- Frame of a robotic hand; 800 a year, one per hand. Indoors, dry.
- Datum in mm: X toward the little finger, Y up from the wrist edge.
- Wrist screws, M3: X 6 and 54, Y 5.5 and 15.5.
- Finger brackets, M3 pairs: (7.5, 82.3) and (5.7, 92.1); (30.5, 88.5) and (30.5, 98.5); (54, 81.2) and (55.7, 91.1); (73.9, 69) and (77.3, 78.4). Fingers swing through the plane 8.8 mm from each pair's line, on the thumb side.
- Thumb, M3: (-5.5, 32), (-17.5, 32). Cover posts, M3: (20, 52.5), (50.5, 29).
- Five servos, case 22.8 x 12.2, M2 ear screws 27.8 apart. Case centres and long-axis angles: (11.9, 43.3) 100°; (29.5, 49.2), (47.5, 53.3), (64, 31.7) 90°; (30.3, 18) 0°.
- Leads are bound near (72, 10).
- Load: 5 N, 43 mm in front, on any finger pair.

Every neighbour bolts to one plane, so a flat plate does the whole job. I laser cut it from 4 mm cast acrylic, which needs no tooling at 800 a year.

Each finger gets a prong 12 mm wide with its two bolts on the centre line. That leaves 4.3 mm of acrylic beside each 3.4 mm hole and 2.8 mm to the swinging finger. With 5 N on one finger, the prong sees about 5 x 45 / 22.9 = 10 MPa at a bolt hole. The thumb lug reaches 6 mm past its outer bolt.

Servo windows are 23.3 x 12.7 mm, for 0.25 mm of play a side. A closed ear hole would leave a web of only about 1.2 mm to the window, so the ear screws stand in 2.2 mm slots that open into it. The outline's corners are rounded to 1.5 mm, because sharp inside corners start cracks. Two 4 mm holes take a cable tie for the leads.

CAD program (FreeCAD, mm):

```python
"""Palm plate."""

import FreeCAD as App
import Part
from FreeCAD import Vector

PLATE = 4
BOLT_HOLE = 3.4
INSIDE_R = 1.5  # inside corners of the acrylic are rounded, so that cut edges don't crack
KNUCKLES = [(6, 82, -10), (29, 88.5, 0), (52.5, 81.5, 10), (72.5, 69.5, 20)]  # origin and splay of each finger
PRONG_NEAR, PRONG_FAR, PRONG_H = -4.5, 7.5, 16.5  # a prong's sides, from that origin
PRONG_MID = (PRONG_NEAR + PRONG_FAR) / 2  # its bolts stand in the middle, 2 d from both edges
PALM_EDGE = [(78, 62), (78, 0), (1, 0), (-7, 26), (-24, 26), (-23, 40.5), (-3.5, 47), (0, 64)]  # the wrist
WRIST, WRIST_PITCH = (30, 10.5), (48, 10)  # four M3 bolts, put in from the back, for an arm or stand
TIE, TIE_PITCH, TIE_HOLE = (72, 10), 8, 4  # a cable tie through two holes binds all leads to the plate
STANDOFFS = [(20, 52.5), (50.5, 29)]
CASE_L = 22.8
CASE_W = 12.2
CASE_END = 6.1
EAR_PITCH = 27.8
WINDOW_PLAY, WINDOW_R = 0.5, 0.8  # the case is tipped into its window, lead first
EAR_SLOT = 2.2  # ISO 273 for M2; open to the window, as a closed hole would leave a web that cracks
CASE_MID = CASE_END - CASE_L / 2
SERVOS = [(11, 48.5, 100), (29.5, 54.5, 90), (47.5, 48, -90), (64, 37, 90)]  # output axis and heading
THUMB_SERVO = (25, 18, 180)
FINGER_BOLTS = [(0, -PRONG_MID), (10, -PRONG_MID)]
THUMB_BOLTS = [(5.5, -4.2), (17.5, -4.2)]
THUMB_Z = 27.8  # height of the thumb's plane
Z_AXIS = Vector(0, 0, 1)
KNUCKLE_PLACES = [App.Placement(Vector(y, z, 0), App.Rotation(Z_AXIS, -splay)) for y, z, splay in KNUCKLES]


def on_plate(place, x, y):
    """A point of a knuckle's frame, in the plate's frame."""
    point = place.multVec(Vector(x, y, 0))
    return point.x, point.y


def upright_edges(shape):
    """The edges that run through the plate's thickness."""
    return [edge for edge in shape.Edges if edge.BoundBox.ZLength > PLATE / 2]


def holes(points, diameter):
    """Cylinders through the plate, to cut holes at the points."""
    return [Part.makeCylinder(diameter / 2, PLATE, Vector(x, y, 0)) for x, y in points]


prongs = [on_plate(place, *corner) for place in KNUCKLE_PLACES
          for corner in ((PRONG_NEAR, 0), (PRONG_NEAR, PRONG_H), (PRONG_FAR, PRONG_H), (PRONG_FAR, 0))]
bolts = [on_plate(place, -z, y) for place in KNUCKLE_PLACES for y, z in FINGER_BOLTS]
bolts += [(-y, THUMB_Z - z) for y, z in THUMB_BOLTS]

outline = [Vector(x, y, 0) for x, y in prongs + PALM_EDGE]
plate = Part.Face(Part.makePolygon(outline + outline[:1])).extrude(Vector(0, 0, PLATE))
plate = plate.makeFillet(INSIDE_R, upright_edges(plate))

# servo windows, with slots for the screws in the ears
length, width = CASE_L + WINDOW_PLAY, CASE_W + WINDOW_PLAY
window = Part.makeBox(length, width, PLATE, Vector(-length / 2, -width / 2, 0))
window = window.makeFillet(WINDOW_R, upright_edges(window))
ear, r = EAR_PITCH / 2, EAR_SLOT / 2
slot = Part.Wire([
    Part.LineSegment(Vector(-ear, -r, 0), Vector(ear, -r, 0)).toShape(),
    Part.Arc(Vector(ear, -r, 0), Vector(ear + r, 0, 0), Vector(ear, r, 0)).toShape(),
    Part.LineSegment(Vector(ear, r, 0), Vector(-ear, r, 0)).toShape(),
    Part.Arc(Vector(-ear, r, 0), Vector(-ear - r, 0, 0), Vector(-ear, -r, 0)).toShape(),
])
window = window.fuse(Part.Face(slot).extrude(Vector(0, 0, PLATE))).removeSplitter()
window = window.translated(Vector(CASE_MID, 0, 0))
for y, z, heading in SERVOS + [THUMB_SERVO]:
    plate = plate.cut(window.rotated(Vector(0, 0, 0), Z_AXIS, heading).translated(Vector(y, z, 0)))

bolt_holes = holes(bolts + STANDOFFS, BOLT_HOLE)
wrist_holes = holes([(WRIST[0] + i * WRIST_PITCH[0] / 2, WRIST[1] + j * WRIST_PITCH[1] / 2)
                     for i in (-1, 1) for j in (-1, 1)], BOLT_HOLE)
tie_holes = holes([(TIE[0], TIE[1] + j * TIE_PITCH / 2) for j in (-1, 1)], TIE_HOLE)

result = plate.cut(bolt_holes + wrist_holes + tie_holes).removeSplitter()
Part.show(result)
```
